Design the hollow elbow piece that turns a robot's forearm square to its elbow axis. Datum: the elbow's output face, on its axis.

- Elbow side: a collar of 148 mm outside with trim, 130 mm bore and 17.5 mm deep, with sixteen radial 5.5 mm holes 9.8 mm down, first 11.25° off the dowel. A 4 mm dowel stands 5 mm out of its floor at 60.25 mm radius, toward the forearm. 
- Forearm side: a sleeve whose face is 90.5 mm from the axis and whose centre line is 62 mm above the datum. It is 91 mm outside with trim, 74 mm in bore and 38.6 mm deep, with twelve radial 3.4 mm holes 5.3 mm in, first at 15°.

Supply leads pass inside. The load is a torque of 135 N m about the elbow axis, and bending of 110 N m at the sleeve. We need 500 a year; dies are paid for only from 1,000.

A hollow shape that narrows from 148 to 91 mm round a right angle is a casting; cut from solid it would start as a block of about 10 kg. At 500 a year no die is allowed, so it is sand cast in A356 over a core, and both ends are machined.

The body is a row of circles between an inner arc of 16.5 mm radius and an outer quarter ellipse, with a wall of 4.5 mm in the plane of each circle. Measured square to the skin, it falls to about 4.1 mm at the outside of the bend. The ends thicken to 7 and 5 mm behind the spigots.

The elbow spigot is 129.9 mm across and 17 mm long, with sixteen M5 threads and a reamed dowel hole. The forearm spigot is 73.8 mm across, which leaves 0.1 mm all round for adhesive, and 38 mm long. The bond carries the moment at under 1 MPa, and twelve M3 screws lock it. Bending there is about 6 MPa with the screw holes taken off. Bores of 111 and 61 mm let the leads through.

The part in build123d (millimetres):

```python
"""Forearm bend."""

from math import ceil, cos, radians, sin
from types import SimpleNamespace
from build123d import *

FOREARM_OFFSET = 62  # the elbow's output face to the forearm's centre line
PLAY = 0.04  # of the dowel in its reamed hole, added to the hole
CLOSE = 0.01
BOND = 0.05  # adhesive gap round stators, rotors and cable tubes
REAM = 0.2  # a pilot drill under its reamer
LAP_GAP = 0.2
LAP = 30
LEAD_IN = 0.5
CAST_FILLET = 2
SEAM_GAP = 0.4  # between a housing's mouth and the collar that turns in front of it
RING_T = 0.8  # seam band and trim ring
CAP_SEAT = 4  # cap under a screw's head
NOSE_STEP = 0.2
BRACKET_PILOT = 1.5
BRACKET_FLOOR = 7
SPACER = 4
READER_GAP = 0.3
GAP_PAD_T = 4.5  # of the soft pad between a board's bridge and the bracket


def connector(name, pins, pitch, wide, high, body, reach, wire, amps, hole=0, hand=1, crimped=False):
    """A keyed right-angle socket on a board, with its plug. Its pins lie on y, numbered toward hand; its body lies between two x; the wires leave the plug's back toward +x, at reach.
    crimped: its contacts are crimped to the leads, click into the plug one by one, and come out again with a release pin; the others are soldered."""
    return SimpleNamespace(name=name, pins=pins, pitch=pitch, wide=wide, high=high, body=body, reach=reach, wire=wire, amps=amps, hole=hole, hand=hand, crimped=crimped, bend=ceil(6 * wire) / 2)


XT60, MR60 = connector("XT60", 2, 7.2, 15.5, 8.4, (-1.85, 16.35), 29, 2.8, 60, 2.7, -1), connector("MR60", 3, 6.2, 20.5, 8.4, (-1.85, 16.35), 29, 2.6, 60, 2.7, -1)  # peak amps
XT30, MR30 = connector("XT30", 2, 5, 10.2, 5.2, (4.1, 13.1), 23, 2.1, 30, 1.9), connector("MR30", 3, 3.5, 12, 5.2, (4.1, 13.1), 23, 1.6, 30, 1.9, -1)


def joint_module(**sizes):
    """A joint's sizes, and the levels of its stack. Its axis is z, with the output at +z; the port's axis is +x. Screws are (thread, length); bearings and seals (bore, outside, width)."""
    j = SimpleNamespace(**sizes)
    j.collar = j.seam - j.mouth - SEAM_GAP
    j.collar_d = j.d - 2 * RING_T
    j.band = j.collar - j.trim
    j.recess = j.spigot + 0.5
    j.spigot_shank = j.spigot_d - j.seam_play
    j.floor = j.seam - j.recess
    j.gear_bore = j.gear_d + CLOSE
    j.gear_face = j.floor - j.flange_t
    j.spline_back = j.gear_face - j.spline_w
    j.bearing_back = j.spline_back - j.output_bearing_w
    j.hat_back = j.bearing_back - j.hat_t
    j.plate_back = j.hat_back - j.end_plate_t
    j.seat = j.plate_back - j.carrier_t
    j.seat_back = j.seat - j.seat_t
    j.motor_front = j.plate_back - j.pilot
    j.stack_front = j.motor_front - 1 - j.winding
    j.stack_back = j.stack_front - j.stack
    j.rotor_front, j.rotor_back = j.stack_front + 2, j.stack_back - 2
    j.motor_floor = j.stack_back - j.winding - 3
    j.carrier_back = j.motor_floor - j.carrier_floor
    j.brake_back = j.carrier_back - j.brake_l
    j.bracket_face = j.carrier_back + BRACKET_PILOT
    j.bracket_pcd = (j.bracket_bore + j.carrier_d) / 2
    j.ring_w = j.encoder_t + j.encoder_hub
    j.ring_seat = j.brake_back - 0.5
    j.tail = j.ring_seat - j.ring_w
    j.tube_shoulder = j.tail - 1
    j.bracket_floor = j.tube_shoulder - j.ring_w - 0.5
    j.bracket_back = j.bracket_floor - BRACKET_FLOOR
    j.board = j.bracket_back - SPACER
    j.nose = j.gear_face - j.nose_back
    j.nose_d, j.hub_back = j.front_bearing[0] - NOSE_STEP, j.nose - j.wave_web - 1.5
    j.stator_seat = j.stator_d + BOND
    j.tube_tail = j.tail_bearing[0]
    j.tube_end = j.bracket_floor - j.tail_bearing[2]
    j.reader_split = j.tail - 0.5
    j.reader_front = j.reader_split + j.encoder_t + 1
    j.reader_r = j.encoder_d / 2 + READER_GAP + j.reader[0] / 2
    j.wave_thread = j.wave_screw[1] - j.wave_web + 1
    j.cap_thread = j.cap_screw[1] - CAP_SEAT + 0.7
    j.phase_hole = j.motor.wire + 0.9
    j.dowel_pcd = (j.spigot_d + j.spigot_bore) / 2
    j.seam_head_d = j.collar_d - 2 * j.seam_screw[0] - 0.8
    return j


LARGE = joint_module(
    name="Large",
    d=148, mouth=87.5, seam=102.5, port=78.5, back=97.5, trim=5.5,
    barrel=[(148, 87.5), (148.5, 70), (152, 40), (155, 0), (153.8, -40), (151.2, -75), (149.6, -97.5)],  # (diameter, z)
    cap_seam=69, cap_slant=6.7, cap_edge=9, cap_pcd=138, cap_screw=(3, 10),
    wall=4, cap_wall=2.5, rim_d=128, rim_t=11, seat_d=121, seat_t=16, port_t=7, port_saddle=70,  # casting
    spigot_d=130, spigot_bore=111, spigot=17, seam_play=0.1, seam_screws=16, seam_screw=(5, 12), seam_screw_at=9.8, seam_ring=(130, 1.5), dowel=(4, 10),  # seam
    flange_t=8, skirt=3, wiper=(1.5, 3),  # output flange
    gear=32, ratio=121, gear_d=142, gear_pcd=132, gear_screws=12, gear_screw=(5, 50), hat_t=3.5,  # size 32 hat gear of 120:1, its flexspline held
    spline_d=110, spline_w=14, spline_pilot=(90, 3), output_pcd=100, output_screws=12, output_screw=(5, 30),
    output_bearing=(84, 111.5), output_bearing_w=24.5, roller=7, output_seal=(110, 122, 5),  # bore and pitch circle
    nose_back=9, wave_web=4, wave_pcd=38.5, wave_screw=(3, 10),
    end_plate_t=5, pilot=2, carrier_t=6, carrier_d=108, carrier_floor=10,
    stator_d=100, stator_bore=75, stack=30, winding=6, stator_rim=2.5, rotor_bore=62, slots=24, poles=28,
    front_bearing=(45, 58, 7), rear_bearing=(40, 52, 7), shim=(47, 0.8),  # 6809-2RS, 6808-2RS; the shim is picked to leave the rotor 0.02 of end float
    shaft_seal=(45, 55, 4), tube_seal=(26, 32, 4), shaft_bore=30, sleeve_bore=46, brake_seat=38, tail_d=35,
    tube_bore=21, tube_head=30, tail_bearing=(25, 32, 4),  # 6705, set flush on the tube with a retaining compound that a puller breaks
    brake_d=82, brake_l=18, brake_pcd=73, brake_screw=(3, 25), brake_pilot=56,
    encoder_d=49, encoder_t=4, encoder_hub=5, ring_screw=(3, 4), reader=(8, 20), reader_holes=14, reader_screw=20,
    bracket_bore=94, bracket_flat=40, scallop=16, bracket_screw=(3, 12), board_d=116, board_hole=20, notch=(28, 10),
    gap_pad=(16, 38, GAP_PAD_T), gap_pad_at=31,
    power=XT60, motor=MR60, bend=10, lane=4.5, wire_way=53,  # radii: of the leads' bends, their places in the tube, and their way past the board
    port_socket=(-7, 0), bus_across=7.5, motor_slant=0, tube_plugs={"power": (19, 17), "bus": (34, 17)},  # on the board; of a tube's plug, the corner of its back toward +x
    loop=[(-15.5, -22), (6, -38), (21, -17)], loop_ends={"power": (12, 4, 10.5), "bus": (28, 5, 13.5)}, slack_l=80,  # corners of the service loop; each pair's last corner and height over the board
    # rated and peak are the gear's. Full load at full reach asks about 310 N m of the shoulder joint: 3.4 N m of its motor, and two thirds of the gear's repeated peak, but more than the gear's rating for full life.
    rated=178, peak=459, speed=120, motor_torque=4.4, motor_rpm=2450, brake_torque=4,
)
SMALL = joint_module(
    name="Small",
    d=91, mouth=56, seam=65, port=50, back=64, trim=2.5,
    barrel=[(91, 56), (91.8, 42), (94, 20), (95.2, -2), (94, -28), (92.2, -48), (90.6, -64)],
    cap_seam=40.3, cap_slant=10, cap_edge=7, cap_pcd=82, cap_screw=(2.5, 8),
    wall=3.5, cap_wall=2, rim_d=73, rim_t=8, seat_d=67.5, seat_t=9, port_t=5, port_saddle=36,  # casting
    spigot_d=74, spigot_bore=61, spigot=10.5, seam_play=0.06, seam_screws=12, seam_screw=(3, 10), seam_screw_at=5.3, seam_ring=(74, 1), dowel=(2.5, 6),  # seam
    flange_t=5, skirt=2.5, wiper=(1.2, 2),  # output flange
    gear=17, ratio=101, gear_d=80, gear_pcd=74, gear_screws=8, gear_screw=(3, 35), hat_t=3,  # size 17 hat gear of 100:1
    spline_d=60, spline_w=6.5, spline_pilot=(48, 2), output_pcd=54, output_screws=8, output_screw=(3, 16),
    output_bearing=(46, 62.5), output_bearing_w=17, roller=4, output_seal=(60, 68, 4),
    nose_back=5.5, wave_web=2.5, wave_pcd=21, wave_screw=(2, 6),
    end_plate_t=3, pilot=1, carrier_t=4, carrier_d=66, carrier_floor=6,
    stator_d=60, stator_bore=43, stack=10, winding=4.5, stator_rim=1.8, rotor_bore=33, slots=18, poles=20,
    front_bearing=(25, 32, 4), rear_bearing=(20, 27, 4), shim=(24, 0.5),  # 6705-2RS, 6704-2RS
    shaft_seal=(25, 32, 4), tube_seal=(13, 17, 3), shaft_bore=14, sleeve_bore=24, brake_seat=19, tail_d=17,
    tube_bore=10, tube_head=15, tail_bearing=(12, 18, 4),  # 6701
    brake_d=45, brake_l=12, brake_pcd=39, brake_screw=(2, 16), brake_pilot=30,
    encoder_d=27, encoder_t=3, encoder_hub=3.5, ring_screw=(2, 3), reader=(6.5, 15), reader_holes=10, reader_screw=16,
    bracket_bore=55, bracket_flat=22, scallop=12, bracket_screw=(2.5, 10), board_d=71, board_hole=13, notch=(23, 8),
    gap_pad=(12, 24, GAP_PAD_T), gap_pad_at=16,
    power=XT30, motor=MR30, bend=6.5, lane=2.3, wire_way=33,
    port_socket=(-4, 15), bus_across=6, motor_slant=-28, tube_plugs={"power": (5.4, 11.5), "bus": (17.7, 12.5)},
    loop=[(-10.5, -15), (5, -26), (16, -10)], loop_ends={"power": (7.5, 0, 7), "bus": (11.5, 5, 9.8)}, slack_l=45,
    rated=31, peak=70, speed=180, motor_torque=0.5, motor_rpm=3100, brake_torque=0.6,
)
BEND_RADIUS = 16.5  # inside of the forearm's bend
BEND_WALL = 4.5
BEND_REACH = LARGE.d / 2 + BEND_RADIUS
ROOT = SimpleNamespace(**vars(SMALL) | {"spigot": SMALL.collar + LAP - 0.5, "spigot_shank": SMALL.spigot_d - LAP_GAP, "dowel": None})
DOWN = (Align.CENTER, Align.CENTER, Align.MAX)
FLIP = Rot(180, 0, 0)


def half_section(corners):
    """The sketch of a turned piece, from its corners (diameter, z) or (diameter, z, chamfer)."""
    with BuildSketch(Plane.XZ) as section:
        with BuildLine():
            Polyline([(d / 2, z) for d, z, *_ in corners], close=True)
        make_face()
        for d, z, *size in corners:
            if any(size):
                chamfer(section.vertices().sort_by_distance((d / 2, z))[0], size[0])
    return section.sketch


def radial(angle, d, z):
    """A place on a round face, with its z pointing outward."""
    return Rot(0, 0, angle) * Location((d / 2, 0, z), (0, 90, 0))


def bore(d, depth):
    Cylinder(d / 2, depth, align=DOWN, mode=Mode.SUBTRACT)


def reamed(d, depth):
    """A blind reamed hole, and its pilot 1 deeper."""
    bore(d, depth)
    bore(round(d, 1) - REAM, depth + 1)


def seam_places(j, d, z=0):
    """The radial screws of a seam whose shoulder lies at z."""
    return [radial((k + 0.5) * 360 / j.seam_screws, d, z - j.seam_screw_at) for k in range(j.seam_screws)]


def spigot_corners(j, z=0):
    return [(j.spigot_bore, z - j.spigot, LEAD_IN), (j.spigot_shank, z - j.spigot, LEAD_IN), (j.spigot_shank, z)]


def spigot_section(j):
    return half_section([*spigot_corners(j), (j.spigot_bore, 0)])


def spigot_holes(j, seam):
    with Locations([seam * place for place in seam_places(j, j.spigot_d)]):
        bore(j.seam_screw[0], (j.spigot_d - j.spigot_bore) / 2 + 0.5)
    if j.dowel:
        with Locations(seam * Pos(j.dowel_pcd / 2, 0, -j.spigot) * FLIP):
            reamed(j.dowel[0] + PLAY, j.dowel[1] / 2 + 0.5)


BEND_SEAM = Location(Plane((BEND_REACH, 0, FOREARM_OFFSET), x_dir=(0, 0, 1), z_dir=(-1, 0, 0)))


def bend_body(inset=0):
    """Circles between the bend's inner arc and its outer quarter ellipse, from the elbow's output face to the sleeve's face."""
    circles = []
    for angle in range(0, 91, 9):
        c, s = cos(radians(angle)), sin(radians(angle))
        inner = Vector(BEND_REACH - BEND_RADIUS * c, 0, (FOREARM_OFFSET - SMALL.d / 2) * s)
        outer = Vector(BEND_REACH - (BEND_REACH + LARGE.d / 2) * c, 0, (FOREARM_OFFSET + SMALL.d / 2) * s)
        plane = Plane((inner + outer) / 2, x_dir=inner - outer, z_dir=(inner - outer).cross(Vector(0, 1, 0)))
        circles.append(Wire([Edge.make_circle((inner - outer).length / 2 - inset, plane, start, start + 120) for start in (0, 120, 240)]))
    return Solid.make_loft(circles)


def bend_room():
    with BuildPart() as room:
        add(bend_body(BEND_WALL))
        split(bisect_by=Plane.XY.offset(LARGE.port_t))
        split(bisect_by=Plane.YZ.offset(BEND_REACH - SMALL.port_t), keep=Keep.BOTTOM)
        fillet([edge for face in room.faces().filter_by(GeomType.PLANE) for edge in face.edges()], CAST_FILLET)
        for j, seam in ((LARGE, Location()), (ROOT, BEND_SEAM)):
            with Locations(seam * Pos(0, 0, j.port_t + 1)):
                Cylinder(j.spigot_bore / 2, j.port_t + 1 + j.spigot, align=DOWN)
    return room.part


with BuildPart() as bend:
    add(bend_body())
    add(bend_room(), mode=Mode.SUBTRACT)
    revolve(spigot_section(LARGE), Axis.Z)
    revolve(BEND_SEAM * spigot_section(ROOT), Axis(BEND_SEAM.position, (1, 0, 0)))
    spigot_holes(LARGE, Location())
    spigot_holes(ROOT, BEND_SEAM)

result = bend.part
```
